Guests' shins and chair legs meet this part first. It covers the nose of a delivery robot and must press a strip switch wherever it is touched.

Datum: x rearward from the drive axle, y from the centre line; section centred 46 mm above the floor.

- Skirt: nose at x=-265.4, bow radius 1,500; corner radius 121; sides at y=±232, bow radius 5,000. The wall leans in by about 3 degrees.
- Rail on the skirt: a T whose stem is 7.2 high. Its head is 13 high, and lies from 1.7 to 3.1 mm off the wall, with 0.5 mm ridges beside the switch.
- Switch on the rail: 8 high, 2.5 thick.
- End caps begin at x=-68 on both sides.
- Nothing below 34 mm from the floor.
- A dealer must get at the switch without tools.
- Mop water, grease. 2,000 a year.

Soft, hollow and removable points to one rubber section with lips. EPDM stands water and cleaning agents, but grease swells it in time and has to be wiped off. It is compression moulded to the nose's curve, 743 mm long, so it lies on the rail without pulling straight.

The section is a D, 22 mm high and 9.5 mm deep, with an outer wall of about 2.2 mm that gives way to a shin. A rib 3 mm high inside stands 0.5 mm from the switch. A touch closes that gap first, and the rib then puts the force on the middle of the strip.

Two lips, 1.5 mm thick, hook into the 1.7 mm gap behind the rail's head and overlap it by 2.7 mm each. They snap in, and peel out by hand. The back follows the wall's lean, so both lips sit alike. The lower edge stays 35 mm off the floor.

The model, in build123d:

```python
"""Bumper. A hollow D on the rail. z = 0 is the middle of the section, 46 above the floor."""

import math
from build123d import *

SIDES = (-1, 1)
NOSE_BOW, SIDE_BOW = 1500, 5000
HEM_Z, HEM = 34, (-266, 270, 233, 122, 115)
CREASE_Z, CREASE = 180, (-259, 263, 224, 115, 108)
BUMPER_Z = 46
BUMPER_H = 22
BUMPER_T = 9.5
BUMPER_END = -68
BUMPER_WALL, BUMPER_LIP, TAPE_SWITCH, SWITCH_GAP = 2.2, 1.6, (8, 2.5), 0.5
TRACK_STEM = 7.2
TRACK_T = 3.1


def plan(outline, inset=0, z=0):
    """A bowed nose and sides, a straight tail and round corners."""
    nose, tail, half, r_front, r_rear = outline
    with BuildSketch(Plane.XY.offset(z)) as s:
        with Locations((nose + NOSE_BOW, 0)):
            Circle(NOSE_BOW - inset)
        for side in SIDES:
            with Locations((0, side * (half - SIDE_BOW))):
                Circle(SIDE_BOW - inset, mode=Mode.INTERSECT)
        split(bisect_by=Plane.YZ.offset(tail - inset), keep=Keep.BOTTOM)
        fillet(s.vertices().sort_by(Axis.X)[:2], r_front - inset)
        fillet(s.vertices().sort_by(Axis.X)[-2:], r_rear - inset)
    return s.sketch


def hem_line(z):
    return [a + (b - a) * (z - HEM_Z) / (CREASE_Z - HEM_Z) for a, b in zip(HEM, CREASE)]


BUMPER_LINE = hem_line(BUMPER_Z)
NOSE_LEAN, SIDE_LEAN = (abs(HEM[k] - CREASE[k]) / (CREASE_Z - HEM_Z) for k in (0, 2))


def hem_path(end_x):
    """The skirt's outline at the bumper's height, round the nose from side to side."""
    with BuildSketch() as s:
        add(plan(BUMPER_LINE))
        split(bisect_by=Plane.YZ.offset(end_x), keep=Keep.BOTTOM)
    return Wire(s.edges().filter_by(GeomType.CIRCLE))


def bumper_bar(profile, end_x=BUMPER_END):
    """A section (x outward, y up) swept round the nose."""
    path = hem_path(end_x)
    start, way = path @ 0, path % 0
    out = Vector(way.Y, -way.X)
    out *= math.copysign(1, out.Y * start.Y)
    place = Plane(start, x_dir=out, z_dir=out.cross(Vector(0, 0, 1)))
    return Solid.sweep(profile.moved(Location(place)), path)


def off_skirt(out, up):
    """A point of the bumper's section; the skirt leans in as it rises."""
    return 0.02 + out - up * (NOSE_LEAN + SIDE_LEAN) / 2, up


outer, inner, slit, back = BUMPER_H / 2, BUMPER_H / 2 - BUMPER_WALL - 0.5, TRACK_STEM / 2 + 0.2, 0.1
with BuildSketch() as section:
    with BuildLine():
        ThreePointArc(off_skirt(back, -outer), (BUMPER_T, 0), off_skirt(back, outer))
        ThreePointArc(off_skirt(BUMPER_LIP, -inner), (BUMPER_T - BUMPER_WALL, 0), off_skirt(BUMPER_LIP, inner))
        for side in SIDES:
            Polyline(*(off_skirt(out, side * up) for out, up in ((back, outer), (back, slit), (BUMPER_LIP, slit), (BUMPER_LIP, inner))))
    make_face()
    with Locations(off_skirt(TRACK_T + TAPE_SWITCH[1] + SWITCH_GAP, 0)):
        Rectangle(2, 3, align=(Align.MIN, Align.CENTER))
    fillet(section.vertices().sort_by(Axis.X)[-4:], 0.4)
with BuildPart() as p:
    add(bumper_bar(section.face()))

result = p.part
```
